Pairs of these close round the belt pulley at both ends of a linear axis, meeting on the pulley's mid-plane; 1,200 are needed a year, for left and right, near and far. From the pulley's axis on that plane, each holds a 42 x 9 mm bearing at 14 to 23 mm out, loaded with 880 N, round a 25 mm hub that ends at 25.8 mm; it clears a pulley and belt 59.5 mm across and 21 mm wide, lets both belt runs out 28.6 mm above and below, and bears on the beam's end 45 mm away, which is 60 mm wide and reaches only from 33 to 3 mm below the axis. There an M8 bolt with a 9 mm shank, a 16 mm washer and a 13 mm hexagon draws it up, 22 mm out and 10 mm below the axis; a buffer with a 4 mm stem sits 24 mm out and 28.5 mm up; the bench is 33 mm below, the carriage's screw heads pass 33.7 mm above at the beam's end, and a customer's drive adapter on the outer face reacts 16 N m.

One shape should serve all four places, so everything but the screw holes is the same above and below the pulley's axis. There are two bolt slots, 10 mm above and below, and one stays empty. The same goes for the buffer holes. Milling from 6061-T6 bar suits 1,200 a year without a casting tool.

The half measures 88 x 66 x 30 mm. Its cavity, 31 mm in radius, clears the belt's back by 1.3 mm and leaves a 2 mm wall above. The bolt slots are open, so the half slides sideways under a bolt already in the beam. A window 10 x 54 mm lets an open spanner reach the head.

The washer's recess has one flat floor from slot to slot, because the belt bends the foot there and a step could start a crack. Outside the bearing the wall closes to 26 mm round the hub, against dust. A 30 mm eye centres the adapter.

The model, in FreeCAD:

```python
"""Housing half. x runs outward from the beam's end, z outward from the split face."""

import FreeCAD as App
import Part
from FreeCAD import Vector

LEAD_IN = 0.5  # chamfer at bores, seats and shaft ends
CLEAR = {4: 4.5, 5: 5.5}  # clearance holes, ISO 273
BEAM_W = 60
PORT_Y, PORT_Z = 22, 23  # the beam's bolt holes, out from the split face and up from the bench
BLOCK_L, BLOCK_H = 88, 66
HALF_W = BEAM_W / 2
HUB_X, HUB_Z = 45, BLOCK_H / 2
CORNER = 0.5
CAVITY_R, CAVITY_D, MOUTH_IN = 31, 12, 20.5  # the belt's mouths lie between MOUTH_IN and CAVITY_R
FOOT_T = 12  # the wall that the bolt draws against the beam
WINDOW_W, WINDOW_H, WINDOW_R = 10, 54, 3.5  # an open 13 mm spanner swings a sixth of a turn in it
SHANK_D = 9
BOLT_SLOT = SHANK_D + 0.03  # F8
BOLT_SLOT_TO = PORT_Y + 0.1  # the slots end clear of the shanks, so that the halves close on each other
RECESS_D, RECESS_T = 18, 1.5  # the washer lies sunk in the foot
BOLT_OFF = HUB_Z - PORT_Z
EYE_D, LIP_T = 30, 4  # the eye centres the buyer's drive adapter
THROAT_D = 26  # behind the eye, the wall closes round the hub and shields the bearing
RELIEF_D, RELIEF_T = 39, 0.5  # keeps that wall off the bearing's seal and inner ring
CASE_SCREW, CASE_BORE_D, CASE_BORE_T = 5, 9, 5
CASE_HOLES = [(6, 21), (81, -27)]  # counterbored; their mirror images are tapped M5, and take the drive adapter too
CASE_THREADS = [(x, -y) for x, y in CASE_HOLES]
DOWEL_D = 4
DOWEL_HOLE = 9
DOWEL_PILOT, DOWEL_PILOT_T = 3.8, 10
DOWELS = [(x, 0) for x, _ in CASE_HOLES]
STEM_D = 4
BUFFER_Y, BUFFER_OFF, STEM_HOLE = 24, 28.5, 8
BEARING_D = 42
BEARING_W = 9
SHOULDER_AT = 14
END_FLOAT = 0.2  # a side
BEARING_FLOOR = SHOULDER_AT + BEARING_W + END_FLOAT  # from the split face


def countersunk(diameter, depth, point, direction):
    """A hole's cutter, with a 90 degree lead-in at the point where it enters."""
    hole = Part.makeCylinder(diameter / 2, depth, point, direction)
    return hole.fuse(Part.makeCone(diameter / 2 + LEAD_IN, diameter / 2, LEAD_IN, point, direction))


seat, eye = BEARING_FLOOR, HALF_W - LIP_T
half = Part.makeBox(BLOCK_L, BLOCK_H, HALF_W, Vector(0, -BLOCK_H / 2, 0))
half = half.makeChamfer(CORNER, [e for e in half.Edges if e.BoundBox.ZLength > 1])

# room for the pulley, with a mouth for each run of the belt
outline = Part.makePolygon([Vector(x, y, 0) for x, y in [
    (HUB_X, CAVITY_R), (0, CAVITY_R), (0, MOUTH_IN), (FOOT_T, MOUTH_IN),
    (FOOT_T, -MOUTH_IN), (0, -MOUTH_IN), (0, -CAVITY_R), (HUB_X, -CAVITY_R)]])
arc = Part.Arc(Vector(HUB_X, -CAVITY_R, 0), Vector(HUB_X + CAVITY_R, 0, 0), Vector(HUB_X, CAVITY_R, 0))
cavity = Part.Face(Part.Wire([outline, arc.toShape()]))
half = half.cut(cavity.extrude(Vector(0, 0, CAVITY_D)))

# bearing seat 42 H7, relief, throat and eye
profile = [(0, CAVITY_D), (BEARING_D / 2 + LEAD_IN, CAVITY_D), (BEARING_D / 2, CAVITY_D + LEAD_IN), (BEARING_D / 2, seat),
           (RELIEF_D / 2, seat), (RELIEF_D / 2, seat + RELIEF_T), (THROAT_D / 2, seat + RELIEF_T), (THROAT_D / 2, eye),
           (EYE_D / 2, eye), (EYE_D / 2, HALF_W - LEAD_IN), (EYE_D / 2 + LEAD_IN, HALF_W), (0, HALF_W), (0, CAVITY_D)]
bore = Part.Face(Part.makePolygon([Vector(HUB_X + r, 0, z) for r, z in profile]))
half = half.cut(bore.revolve(Vector(HUB_X, 0, 0), Vector(0, 0, 1), 360))

# spanner window
window = Part.makeBox(WINDOW_W, WINDOW_H, HALF_W, Vector(FOOT_T, -WINDOW_H / 2, CAVITY_D))
window = window.makeFillet(WINDOW_R, [e for e in window.Edges if e.BoundBox.ZLength > 1])
half = half.cut(window)

# open slots, by which the half slides under its bolt's head
r = BOLT_SLOT / 2
for y in (-BOLT_OFF, BOLT_OFF):
    outline = Part.makePolygon([
        Vector(0, y - r, BOLT_SLOT_TO), Vector(0, y - r, LEAD_IN),
        Vector(0, y - r - LEAD_IN, 0), Vector(0, y + r + LEAD_IN, 0),  # flares the slot's mouth
        Vector(0, y + r, LEAD_IN), Vector(0, y + r, BOLT_SLOT_TO)])
    arc = Part.Arc(Vector(0, y + r, BOLT_SLOT_TO), Vector(0, y, BOLT_SLOT_TO + r), Vector(0, y - r, BOLT_SLOT_TO))
    slot = Part.Face(Part.Wire([outline, arc.toShape()]))
    half = half.cut(slot.extrude(Vector(FOOT_T, 0, 0)))

# the washer's recess runs along each slot, and breaks through the outer face
# one flat floor from slot to slot, where the belt's upper run bends the foot
recess = Part.makeBox(RECESS_T, 2 * BOLT_OFF + RECESS_D, PORT_Y + RECESS_D / 2,
                      Vector(FOOT_T - RECESS_T, -BOLT_OFF - RECESS_D / 2, 0))
recess = recess.makeFillet(RECESS_D / 2, [e for e in recess.Edges if e.BoundBox.XLength > 1 and e.CenterOfMass.z > 1])
half = half.cut(recess)

UP, DOWN = Vector(0, 0, 1), Vector(0, 0, -1)
for x, y in CASE_HOLES:
    half = half.cut(Part.makeCylinder(CLEAR[CASE_SCREW] / 2, HALF_W, Vector(x, y, 0)))
    half = half.cut(Part.makeCylinder(CASE_BORE_D / 2, CASE_BORE_T, Vector(x, y, HALF_W - CASE_BORE_T)))
for x, y in CASE_THREADS:
    half = half.cut(countersunk(CASE_SCREW, HALF_W, Vector(x, y, HALF_W), DOWN))
    half = half.cut(Part.makeCylinder(CLEAR[CASE_SCREW] / 2, CAVITY_D, Vector(x, y, 0)))
for x, y in DOWELS:
    half = half.cut(countersunk(DOWEL_D, DOWEL_HOLE, Vector(x, y, 0), UP))
    half = half.cut(Part.makeCylinder(DOWEL_PILOT / 2, DOWEL_PILOT_T, Vector(x, y, 0)))
for y in (-BUFFER_OFF, BUFFER_OFF):
    half = half.cut(countersunk(STEM_D, STEM_HOLE, Vector(0, y, BUFFER_Y), Vector(1, 0, 0)))

result = half.removeSplitter()
Part.show(result)
```
